Hot refrigerant gas at up to 20 bar passes through this part from a compressor, which shakes on rubber mounts, to a condenser fixed to the frame. Both have brazing sockets with a bore of 6.45 mm and a depth of at least 7 mm that face the same side of the housing; from the condenser's mouth, the compressor's lies 185.5 mm to the rear and 83.75 mm lower, equally far out. The way between them is a lane from 14 to 26 mm outside the mouths, between pipe clips and a side panel, free to 150 mm below the condenser's mouth. A year's production takes 2,500.

The compressor moves and the condenser doesn't, so the pipe has to flex without working its brazed joints loose. A short direct pipe would be stiff. I lead it to the rear, 139 mm down, 50 mm further back and 55 mm up again to the compressor. These long legs bend and twist a little and take up the movement; the whole pipe is about 400 mm long.

It is copper tube of 6.35 x 0.7 mm, bent by CNC, and fits the sockets with 0.1 mm of play for the braze. At 20 bar the hoop stress is 2 MPa x 6.35 / (2 x 0.7) = 9 MPa.

All the long legs lie in one upright plane, 20 mm outside the mouths, which leaves about 3 mm to the clips and to the panel. Both ends point the same way, so the finished pipe pushes in from the side. All five bends have a radius of 15 mm, so one bending tool makes them.

CAD program (CadQuery, mm):

```python
"""Discharge line, placed as in the housing: x to the side from its middle, y to the rear from its front, z up from the bench.

The condenser's mouth lies at (82, 84.5, 213.75); the pipe begins 7 inside it.
"""

from math import tan
import cadquery as cq

COND_Y, COND_Z, ROW_PITCH, TIER_PITCH, TIERS = 69.5, 135, 30, 22.5, 8  # middle of the condenser
ROWS = [COND_Y - ROW_PITCH / 2, COND_Y + ROW_PITCH / 2]
LEVELS = [COND_Z + TIER_PITCH * (k - (TIERS - 1) / 2) for k in range(TIERS)]
HAIRPIN = (6.35, 0.7)  # tube: diameter, wall
PIPE_R = ROW_PITCH / 2  # bend radius
SOCKET_X, PIPE_X = 75, 102  # where the lines begin, where they run
POT_Y = 285
DISCHARGE_AT = (POT_Y - 15, 130)  # the compressor's stub: y, z
LOOP_Y, LOOP_Z = 220, 75  # vibration loop


def rounded(points, radius):
    """Straight runs from corner to corner, joined by bends."""
    edges = []
    here = points[0]
    for a, b, c in zip(points, points[1:], points[2:]):
        before, after = (b - a).normalized(), (c - b).normalized()
        reach = radius * tan(before.getAngle(after) / 2)
        start, end = b - before * reach, b + after * reach
        edges.append(cq.Edge.makeLine(here, start))
        edges.append(cq.Edge.makeTangentArc(start, before, end))
        here = end
    edges.append(cq.Edge.makeLine(here, points[-1]))
    return cq.Wire.assembleEdges(edges)


def bent_tube(route, size, radius):
    """Tube along the corners of a route."""
    points = [cq.Vector(*p) for p in route]
    return (
        cq.Workplane(cq.Plane(origin=points[0], normal=points[1] - points[0]))
        .circle(size[0] / 2)
        .circle(size[0] / 2 - size[1])
        .sweep(rounded(points, radius))
    )


DISCHARGE = [
    (SOCKET_X, ROWS[1], LEVELS[-1]),
    (PIPE_X, ROWS[1], LEVELS[-1]),
    (PIPE_X, LOOP_Y, LEVELS[-1]),
    (PIPE_X, LOOP_Y, LOOP_Z),
    (PIPE_X, DISCHARGE_AT[0], LOOP_Z),
    (PIPE_X, *DISCHARGE_AT),
    (SOCKET_X, *DISCHARGE_AT),
]

result = bent_tube(DISCHARGE, HAIRPIN, PIPE_R)
```
